- Keeps a plug-in battery from lifting out of its contacts in flight and at landing.
- Datum: the battery's centre, seen from above. Its top is flat over 74 × 54 mm.
- A hatch plate closes 6 mm above that top. The pad stays on the hatch when it is opened.
- Four damper ends stick out 1.2 mm under the hatch at (±20, ±30.5) mm, each 6.4 mm across. The hatch ends 36 mm from the datum on one side.
- Battery: 465 g, shaken at up to 3 g, so 14 N upward.
- The battery's height varies a little from pack to pack.
- 120 a year, in a dry housing.

A rigid stop would either leave play or strain the hatch, because packs differ in height. A sponge pad takes up the difference. I make it 8 mm thick for the 6 mm gap, which squeezes it by a quarter.

At that squeeze even a soft closed-cell sponge presses with about 14 kPa. Over 64 × 28 mm, some 1,790 mm², that is 25 N, against the 14 N that lifts the battery.

The 28 mm width keeps it 13 mm clear of the damper ends, so they stay free to move. The 64 mm length ends 4 mm inside the hatch's near edge. Corners are rounded to 3 mm so they don't peel. It is laser cut from sheet and glued to the hatch.

The model, in CadQuery:

```python
"""Battery pad."""

import cadquery as cq

result = cq.Workplane("XY").rect(64, 28).extrude(8).edges("|Z").fillet(3)
```
